- Receives the left leg of a free-standing sheet metal folder. The leg must plug in from below and come out again.
- Datum: the floor under the machine's middle; x runs outward to the left.
- The leg is 50 mm square with 7 mm corners and leans 31 degrees from upright. Its centre line passes x 905 at 45 mm height and x 455 at the bed's level underside, 794.5 mm up.
- On the socket's inner side a 26.9 mm tie pipe arrives at 547 mm height and a 25 mm gusset pipe at 618. On its outer side an 80 × 40 mm brace arrives at 576.
- An M12 bolt, in a nut on the rear side at 540 mm height, pushes the leg forward.
- The foot carries 1,640 N, possibly on a slippery floor. Folding adds about 300 N m rearward at 520 mm height.
- Damp surroundings. Make 300 a year.

A leg that plugs in needs a sleeve long enough to hold its angle. Stock tube of 60 × 60 × 4 mm is 52 mm inside, which gives the leg 2 mm of play, and its 4 mm inner corners clear the leg's 7 mm ones.

The socket is 323 mm long, from the bed down to 518 mm above the floor. Over that length the play lets the foot wander by less than 5 mm to either side. The mouth lies just below the brace and the tie, so both support the tube close to where the leg enters.

At the mouth the leg brings 1,640 N × 284 mm = 466 N m sideways and 300 N m rearward. Even if this tube took all of it at its bolt hole, the stress would stay under 60 MPa, so S235 is enough.

Both ends are sawn at 31 degrees, parallel, so the top lies flat under the bed. One 13 mm hole goes through the rear wall only. The bolt presses the leg against the front wall, which must stay whole.

The part in build123d (millimetres):

```python
"""Left socket, drawn lying down: the origin is the centre of its mouth, x runs up along the tube, y to the machine's front, and z inward and down."""

from math import atan, cos, degrees, radians, tan
from build123d import *

AXIS_Z = 966
TABLE_H = -1.5  # the bed's top, measured from AXIS_Z
BED_TUBE = (80, 80, 5, 8)
SOCKET_TUBE = (60, 60, 4, 8)
FOOT_TUBE = (80, 40, 3, 5)
BED_MID = 77
STRIP_T = 10
BED_TOP_H = TABLE_H - STRIP_T
BED_BOTTOM_H = BED_TOP_H - 2 * BED_TUBE[1]
BED_BOTTOM_Z = AXIS_Z + BED_BOTTOM_H
LEG_ANGLE = 31
FOOT_X = 905
PAD_T = 5
FOOT_TOP = PAD_T + FOOT_TUBE[1]
SOCKET_MOUTH_Z, LEG_BOLT_Z = 518, 540
SOCKET_HOLE_AT, SOCKET_HOLE_D = (LEG_BOLT_Z - SOCKET_MOUTH_Z) / cos(radians(LEG_ANGLE)), 13


def member(start, end, start_face=None, end_face=None, across=(0, 1, 0)):
    """A sawn member between two faces, given by their normals: its place, its length, and mitre and bevel of each cut."""
    way = Vector(end) - Vector(start)
    plane = Plane(start, x_dir=way, z_dir=way.cross(Vector(across)))
    normals = [Vector(face) if face else way for face in (start_face, end_face)]
    cuts = [tuple(-degrees(atan(n.dot(a) / n.dot(plane.x_dir))) for a in (plane.y_dir, plane.z_dir)) for n in normals]
    return {"place": plane.location, "size": (way.length, *cuts)}


def leg_x(z):
    """The centre line of the right leg."""
    return FOOT_X - (z - FOOT_TOP) * tan(radians(LEG_ANGLE))


LEVEL = (0, 0, 1)
SOCKET = member((leg_x(SOCKET_MOUTH_Z), BED_MID, SOCKET_MOUTH_Z), (leg_x(BED_BOTTOM_Z), BED_MID, BED_BOTTOM_Z), LEVEL, LEVEL)


def box_section(width, height, wall, radius):
    with BuildSketch() as section:
        RectangleRounded(width, height, radius)
        RectangleRounded(width - 2 * wall, height - 2 * wall, radius - wall, mode=Mode.SUBTRACT)
    return section.sketch


def sawn(section, length, start=(0, 0), end=(0, 0)):
    """Stock along x from 0 to length; start and end are the mitre and bevel of the saw cuts."""
    spare = 100
    with BuildPart() as stock:
        extrude(Plane.YZ.offset(-spare) * section, amount=length + 2 * spare)
        for x, (mitre, bevel), keep in ((0, start, Keep.TOP), (length, end, Keep.BOTTOM)):
            split(bisect_by=Plane((x, 0, 0), z_dir=(1, -tan(radians(mitre)), -tan(radians(bevel)))), keep=keep)
    return stock.part


def make_right_socket():
    with BuildPart() as socket:
        add(sawn(box_section(*SOCKET_TUBE), *SOCKET["size"]))
        with BuildSketch(Plane.XZ):
            with Locations((SOCKET_HOLE_AT, 0)):
                Circle(SOCKET_HOLE_D / 2)
        extrude(amount=-SOCKET_TUBE[0], mode=Mode.SUBTRACT)
    return socket.part


with BuildPart() as socket:
    mirror(make_right_socket(), Plane.XZ)

result = socket.part
```
